Under the turret of a haptic arm sits the drum that turns it 50 degrees each way. Datum is the turret axis and the flat foot above the drum. The foot has a 14 mm boss on the axis and M3 threads at x, y = (-16.8, -1), (-16.8, 20) and (-6.5, -10). A 3.9 mm motor capstan, 44.3 mm from the axis and on +Y at mid-travel, drives the drum through 0.3 mm braid, 2.9 mm below the foot. The braid pulls with 37 N. It starts at a loop and ends on a 3 mm post and a spring, all on the drum. Fixed stops, at radius 29 to 35 mm and with their faces 55.7 degrees to each side of +X, rise to 5.1 mm below the foot and take 2.7 N m. A sensor 7.5 mm below the foot, at radius 25.5 mm on +X, reads a 3 x 10 mm foil from 1.2 mm. Cables must pass near (-12.5, -20). A cover is screwed on at (36.5, ±14), 3.1 mm above the foot. 1,000 a year.

So many small features on one disk call for a moulding, and glass-filled nylon keeps the rim stiff. With a radius of 41.5 mm the rim clears the capstan by 0.85 mm and gives 83.3 / 4.2 = 19.8 to 1. The braid and its walk need 3.5 mm of height, and the rim has 5.1 mm.

The web is 2.5 mm thick and the rim 2 mm, with two parallel ribs under the web. A loop peg, a slit, a notch for the post and a spring hook are moulded in. Edges on which the braid turns are rounded 1.5 mm.

The stop lug reaches 3 mm below the rim and meets the fixed stops with 2.7 / 0.032 = 84 N. The same thick root holds the rope's post. A 12 mm keyhole passes the cables.

Everything draws along the axis except the post's hole and the cover's two pilot holes. Those are drilled afterwards, which saves slides in the mould.

The part in build123d (millimetres):

```python
"""Turntable drum. Z is the turret's axis and counts from the desk: the foot above the drum lies at z = 56.5."""

import math
from build123d import *

WALL = 2
DRAFT = 1
CORE_DRAFT = 2  # the stop lug and the pocket in it
DECK_UNDER = 40.5
DECK_TOP = 44
M3_CLEAR = 3.4
TAPPING_PILOT = 1.75
PLATE_T = DECK_TOP - DECK_UNDER
SENSOR_H = 5
SENSOR_GAP = 1.2
FOIL_L, FOIL_W, FOIL_T = 10, 3, 0.1  # the bright face of a home flag
ROPE_BEND = 1.5
TABLE_DRUM_R = 41.5
POST_HOLE = 3
POST_L = 8
POST_PROUD = 3.1
SPRING_OFF = 1.8
HOOK_D = 2
ANCHOR_D = 3.5
SLIT_HALF = 1.2
NOTCH_HALF = 7
SPINDLE_BOSS = 14
TABLE_UNDER, TABLE_WEB, TABLE_TOP, TABLE_TRACK = 51.4, 54, 56.5, 53.6
TABLE_RIB_X, TABLE_WINDOW = 21.8, (3, 21, -24, 24)
KEYHOLE, KEYHOLE_D, KEYHOLE_WAY = (-12.5, -20), 12, 248
TABLE_SCREWS, SPARE_HOLES = [(-16.8, -1), (-16.8, 20), (-6.5, -10)], [(-30, 3), (-2.5, 20), (-2.5, -29)]
TABLE_ANCHOR, TABLE_POST, TABLE_HOOK, TABLE_NOTCH = 162, 0, 194, 4.5
TABLE_WASHER = (7, 3.2, 0.5)
COVER_LUG_Y = 14
COVER_LUG_X = 36.5
COVER_SCREW_Z = 59.6
TURN_LUG_R, TURN_LUG_HALF, TURN_FLAG_R = (29, 35), 6, 25.5
PLATE_LEFT = -1
PLATE_RIGHT = PLATE_LEFT + PLATE_T


class Via(tuple):
    """A point of an outline that an arc runs through."""


def polar(r, angle):
    return (r * math.cos(math.radians(angle)), r * math.sin(math.radians(angle)))


def lean(length, angle):
    return length * math.tan(math.radians(angle))


def outline(*points):
    """A face through corners (x, y), rounded corners (x, y, radius) and arcs through Via points."""
    ring = [*points, points[0]]
    with BuildSketch() as sketch:
        with BuildLine():
            for k, (a, b) in enumerate(zip(ring, ring[1:])):
                if isinstance(b, Via):
                    ThreePointArc(a[:2], tuple(b), ring[k + 2][:2])
                elif not isinstance(a, Via):
                    Line(a[:2], b[:2])
        make_face()
        for x, y, radius in (p for p in points if len(p) == 3):
            fillet(sketch.vertices().sort_by_distance((x, y, 0))[0], radius)
    face = sketch.face()
    return face if face.normal_at().Z > 0 else -face


def box_face(x0, x1, y0, y1, radius=0):
    return outline(*((x, y, radius) if radius else (x, y) for x, y in ((x0, y0), (x1, y0), (x1, y1), (x0, y1))))


def sector(r0, r1, a0, a1):
    half = (a0 + a1) / 2
    return outline(polar(r1, a0), Via(polar(r1, half)), polar(r1, a1), polar(r0, a1), Via(polar(r0, half)), polar(r0, a0))


def raised(face, z0, z1, draft=0.0):
    """The face set at z0 and extruded to z1; draft narrows it on the way."""
    solid = Solid.extrude(face, (0, 0, abs(z1 - z0)))
    if draft:
        solid = solid.draft([f for f in solid.faces() if f.bounding_box().size.Z > 1e-3], Plane.XY, draft)
    return (solid if z1 > z0 else solid.mirror(Plane.XY)).translate((0, 0, z0))


def block(x0, x1, y0, y1, z0, z1):
    return Solid.make_box(x1 - x0, y1 - y0, z1 - z0, Plane((x0, y0, z0)))


def post(d, z0, z1, at=(0, 0), draft=0.0):
    """A round that is d across at z0 and runs to z1; draft narrows it on the way."""
    foot, high = Plane((*at, z0), x_dir=(0.6, 0.8, 0), z_dir=(0, 0, z1 - z0)), abs(z1 - z0)
    return Solid.make_cone(d / 2, d / 2 - lean(high, draft), high, foot) if draft else Solid.make_cylinder(d / 2, high, foot)


def hole(d, at, along, depth, point=True):
    """What a drill takes out, from a point on the face."""
    drill = turned((0, -0.5), (d / 2, -0.5), (d / 2, depth), (0, depth + point * lean(d / 2, 31)))
    return Plane(at, z_dir=along).location * drill


def drilled(d, at, along, depth, ream=None):
    return {"at": list(at), "along": list(along), "d": d, "depth": depth, **({"ream": ream} if ream else {})}


def bores(holes):
    """The rooms of drilled, reamed, tapped and countersunk holes."""
    rooms = [hole(h.get("ream", h["d"]), h["at"], h["along"], h["depth"]) for h in holes]
    rooms += [Plane(h["at"], z_dir=h["along"]).location * turned((0, -0.1), (r + 0.1, -0.1), (0, r)) for h in holes if (r := h.get("countersink", 0) / 2)]
    return rooms + [hole(h["tap"], h["at"], h["along"], h["tap_depth"], point=False) for h in holes if "tap" in h]


def spun(shape, angle):
    return shape.rotate(Axis.Z, angle)


def turned(*points, about=Axis.Z, seam=200):
    """An outline of (radius, height) revolved."""
    lay = Plane.XZ if about == Axis.Z else Plane.XY if about == Axis.Y else Plane.YX
    return Solid.revolve(lay.location * outline(*points), 360, about).rotate(about, seam)


def hook(radius, angle, back, root, tip):
    """A peg along the rim for a spring's eye, on a bridge from back to root."""
    at = radius + SPRING_OFF
    return spun(raised(box_face(radius - 1, at + 1.3, -1.8, 1.8, 0.6), back, root) + post(HOOK_D, root, tip, (at, 0)), angle)


def edge_at(builder, angle, x, y, z):
    """The edge that lies nearest to a point, which is given in a frame turned by angle."""
    return builder.edges().sort_by_distance(Vector(x, y, z).rotate(Axis.Z, angle))[0]


def post_hole(radius, angle, z, sunk=0.0):
    return drilled(POST_HOLE - 0.2, (*polar(radius - sunk, angle), z), (*polar(-1, angle), 0), POST_L - POST_PROUD + 0.5, ream=POST_HOLE)


TURN_FLAG_TIP, ELBOW_FLAG_TIP = (face + SENSOR_H + SENSOR_GAP + FOIL_T for face in (DECK_TOP, PLATE_RIGHT))


def flag(radius, root, tip):
    """A bar that carries a foil past a sensor."""
    return raised(box_face(radius - FOIL_W / 2 - 0.2, radius + FOIL_W / 2 + 0.2, -FOIL_L / 2 - 0.2, FOIL_L / 2 + 0.2), root, tip, DRAFT)


TABLE_HOLES = [post_hole(TABLE_DRUM_R, TABLE_POST, TABLE_TRACK, TABLE_NOTCH),
               *(drilled(TAPPING_PILOT, (COVER_LUG_X, y, COVER_SCREW_Z), (-1, 0, 0), 7) for y in (-COVER_LUG_Y, COVER_LUG_Y))]
machined = True

notch = TABLE_DRUM_R - TABLE_NOTCH
with BuildPart() as drum:
    add(post(2 * TABLE_DRUM_R + 0.05, TABLE_TOP, TABLE_UNDER, draft=0.6))
    add(post(2 * (TABLE_DRUM_R - WALL), TABLE_UNDER, TABLE_WEB, draft=DRAFT), mode=Mode.SUBTRACT)
    for x in (-TABLE_RIB_X, TABLE_RIB_X):
        add(raised(box_face(x - 0.8, x + 0.8, -34, 34), TABLE_WEB + 0.5, TABLE_UNDER + 0.5, DRAFT))
    add(raised(box_face(notch - WALL, notch + 2.5, -9, 9), TABLE_WEB + 0.5, TABLE_UNDER, DRAFT))
    add(raised(sector(TURN_LUG_R[0], notch + 1, -TURN_LUG_HALF, TURN_LUG_HALF), TABLE_WEB + 0.5, TABLE_UNDER - 3, CORE_DRAFT))  # the stop, which bears the clutch post
    add(raised(box_face(TURN_LUG_R[0] + 1.6, notch - 1.6, -1.5, 1.5, 0.6), TABLE_UNDER - 3, TABLE_UNDER + 0.2, CORE_DRAFT), mode=Mode.SUBTRACT)
    add(raised(box_face(notch, notch + 10, -NOTCH_HALF, NOTCH_HALF, 1), TABLE_UNDER - 4, TABLE_TOP + 1, 0.6), mode=Mode.SUBTRACT)
    add(flag(TURN_FLAG_R, TABLE_WEB + 0.5, TURN_FLAG_TIP))
    add(post(ANCHOR_D, TABLE_WEB + 0.5, TABLE_UNDER, polar(TABLE_DRUM_R - 8, TABLE_ANCHOR), DRAFT))
    add(spun(block(TABLE_DRUM_R - 3, TABLE_DRUM_R + 1, -SLIT_HALF, SLIT_HALF, TABLE_UNDER - 1, TABLE_WEB), TABLE_ANCHOR - 4), mode=Mode.SUBTRACT)
    corners = [(TABLE_ANCHOR - 4, -SLIT_HALF), (TABLE_POST, -NOTCH_HALF), (TABLE_POST, NOTCH_HALF)]  # the rope turns into the slit, and down to the post
    fillet([edge_at(drum, angle, TABLE_DRUM_R, y, TABLE_TRACK - 1) for angle, y in corners], ROPE_BEND)
    add(hook(TABLE_DRUM_R, TABLE_HOOK, TABLE_TOP, TABLE_TOP - 1.2, TABLE_UNDER + 0.8))
    for angle in (290, 315):  # tabs that keep the rope in its track
        add(spun(block(TABLE_DRUM_R - 1, TABLE_DRUM_R + 1.2, -1.5, 1.5, TABLE_TOP - 1, TABLE_TOP), angle))
    for y in (-COVER_LUG_Y, COVER_LUG_Y):
        add(raised(box_face(COVER_LUG_X - 6, COVER_LUG_X + 0.03, y - 2.2, y + 2.2, 0.6), TABLE_TOP, COVER_SCREW_Z + 2.6, 0.6))
    with BuildSketch(Plane.XY.offset(TABLE_UNDER - 1)):
        add(box_face(*TABLE_WINDOW, 1))
        Circle(SPINDLE_BOSS / 2 + 0.3)
        with Locations(KEYHOLE):
            Circle(KEYHOLE_D / 2)
        with Locations(Pos(KEYHOLE) * Rot(0, 0, KEYHOLE_WAY)):
            Rectangle(24, 4, align=(Align.MIN, Align.CENTER))
        with Locations(*TABLE_SCREWS, *SPARE_HOLES):
            Circle(M3_CLEAR / 2)
    extrude(amount=TABLE_TOP - TABLE_UNDER + 2, mode=Mode.SUBTRACT)
    add([post(TABLE_WASHER[0] + 0.4, TABLE_WEB - 0.2, TABLE_WEB + TABLE_WASHER[2], at, 3) for at in TABLE_SCREWS], mode=Mode.SUBTRACT)
    if machined:
        add(bores(TABLE_HOLES), mode=Mode.SUBTRACT)

result = drum.part
```
